This is the moving cutter of a hand pruner for live stems up to 20 mm. Datum: pivot axis, x towards the handles, y towards the palm, z = 0 the flat face that rubs on the fixed hook; the blade lies behind it.

The hook's edge runs from (−55, −21) to a floor at y = −24.5 around x = −31, then turns up towards the pivot at R17. Closed, pass it by 1 mm or more everywhere. The blade turns 40° on a 9.95 mm journal with a 0.3 mm fillet under its head, at the back.

The finger handle holds the tang with M5 screws at (29, −13.5) and (21.6, −20.2), and bears on its edges near (20, −6) and (34, −17.5). A lock pin's head, 10 × 8 mm and 2.8 mm deep, slides lengthwise on a line 48° up from x. With its centre 14 mm from the pivot it must hold the blade shut; at 21 mm the blade must swing free.

Stem force reaches 1,440 N at 25 mm. Sap and rain; 100,000 a year.

A keen edge that lasts asks for a hard steel, so I blank 3.3 mm O1 strip, harden it to about 58 HRC and grind it. The edge is convex, R50, and slides along the stem as it enters. A 23° bevel cuts, and a 9° flank behind it thins the blade so that it wedges the wood less. Both are ground at the back, so the rubbing face stays flat. The first 4.5 mm at the heel stays blunt.

The bore is 10.0 mm, 0.05 mm over the journal, and its 0.5 mm chamfer clears the bolt's fillet.

The lock notch is cut along the pin's line, so its wall can't push the pin out. It leaves 0.2 mm at the wall that holds and 0.6 mm at the other, which lets the handles squash their bumpers with the pin in. Its floor, 8.7 mm from the pivot, leaves 3.7 mm of metal to the bore. The rest of the hub that sweeps past the pin stays within about 15.5 mm, and the free pin's head starts at 16.

The model, in FreeCAD:

```python
"""Blade."""

from math import cos, radians, sin, tan
import FreeCAD as App
import Part
from FreeCAD import Vector

BORE = 10
BORE_CHAMFER = 0.5
LOCK_ANGLE = 48
PIN_HEAD_W = 8
NOTCH_FLOOR, NOTCH_MOUTH = 8.7, 15
NOTCH_PLAY, NOTCH_SPARE = 0.2, 0.6  # at the wall that holds, and at the other, for the bumpers' give


def on_lock(along, aside=0, radius=0):
    a = radians(LOCK_ANGLE)
    return along * cos(a) - aside * sin(a), along * sin(a) + aside * cos(a), radius


BLADE_T = 3.3
BLADE_BACK = [(-53.5, -20.5, 3), (-27, -9, 90), (-5.5, 11, 10), (1, 16, 8)]
NOTCH_WALL, NOTCH_BACK = PIN_HEAD_W / 2 + NOTCH_PLAY, -PIN_HEAD_W / 2 - NOTCH_SPARE
NOTCH = [on_lock(NOTCH_MOUTH, NOTCH_WALL, 1), on_lock(NOTCH_FLOOR, NOTCH_WALL, 1.8),
         on_lock(NOTCH_FLOOR, NOTCH_BACK, 1.8), on_lock(NOTCH_MOUTH, NOTCH_BACK, 1)]
BLADE_TANG = [(15.5, 5, 4), (17, -5.5, 8), (33.5, -7.7, 4), (38, -14, 5)]
BLADE_EDGE = [(0.5, -13.5, 3), (-24.5, -33.5, 50), (-53, -24, 0.5)]  # heel, belly and tip
BLADE = [*BLADE_BACK, *NOTCH, *BLADE_TANG, (22.5, -28.5, 6), (15, -24.5, 5), (15, -19.5, 1), *BLADE_EDGE]
BLADE_BEVELS = [(9, 1.2), (23, 0.05)]  # angle and land of the flank and of the edge
BLUNT_HEEL, BLADE_RUN_OUT = 4.5, (-56, -23)
BLADE_SCREWS, BLADE_HOLE = [(29, -13.5), (21.6, -20.2)], 5.3  # ISO 273 fine hole


def direction(a, b):
    return (Vector(*b[:2]) - Vector(*a[:2])).normalize()


def arc_points(a, b, c):
    """The start, middle and end of the arc that rounds corner b, between a and c."""
    into, out = direction(a, b), direction(b, c)
    half = into.getAngle(out) / 2
    corner, reach = Vector(*b[:2]), b[2] * tan(half)
    middle = corner + (out - into).normalize() * (b[2] / cos(half) - b[2])
    return corner - into * reach, middle, corner + out * reach


def outline(corners):
    """The closed wire through the corners, each rounded by its radius."""
    arcs = [arc_points(a, b, c) for a, b, c in zip(corners[-1:] + corners, corners, corners[1:] + corners[:1])]
    edges = []
    last = arcs[-1][2]
    for start, middle, end in arcs:
        edges.append(Part.LineSegment(last, start).toShape())
        edges.append(Part.Arc(start, middle, end).toShape())
        last = end
    return Part.Wire(edges)


def bevel(edge, angle, land, face):
    """What the wheel takes off an edge that has the metal on its right, from Z = land out to Z = face."""
    rise, top = tan(radians(angle)), 1.05 * face
    line = edge.Edges[0]
    start = line.valueAt(line.FirstParameter)
    right = line.tangentAt(line.FirstParameter).cross(Vector(0, 0, 1))
    corners = [(-1, land - rise), ((top - land) / rise, top), (-1, top)]
    points = [start + right * x + Vector(0, 0, z) for x, z in corners]
    profile = Part.makePolygon(points + points[:1])
    return edge.makePipeShell([profile], True, False, 1)


def cutting_edge():
    heel, belly = BLADE_EDGE[:2]
    start = Vector(*heel[:2]) + direction(heel, belly) * BLUNT_HEEL
    arc_start, arc_middle, arc_end = arc_points(heel, belly, BLADE_RUN_OUT)
    return Part.Wire([
        Part.LineSegment(start, arc_start).toShape(),
        Part.Arc(arc_start, arc_middle, arc_end).toShape(),
        Part.LineSegment(arc_end, Vector(*BLADE_RUN_OUT)).toShape(),
    ])


blade = Part.Face(outline(BLADE)).extrude(Vector(0, 0, -BLADE_T))
bottom = Vector(0, 0, -BLADE_T)
blade = blade.cut(Part.makeCylinder(BORE / 2, BLADE_T, bottom))
blade = blade.cut(Part.makeCone(BORE / 2 + BORE_CHAMFER, BORE / 2, BORE_CHAMFER, bottom))
for x, y in BLADE_SCREWS:
    blade = blade.cut(Part.makeCylinder(BLADE_HOLE / 2, BLADE_T, Vector(x, y, -BLADE_T)))
for angle, land in BLADE_BEVELS:
    blade = blade.cut(bevel(cutting_edge(), -angle, -land, -BLADE_T))

result = blade.removeSplitter()
Part.show(result)
```
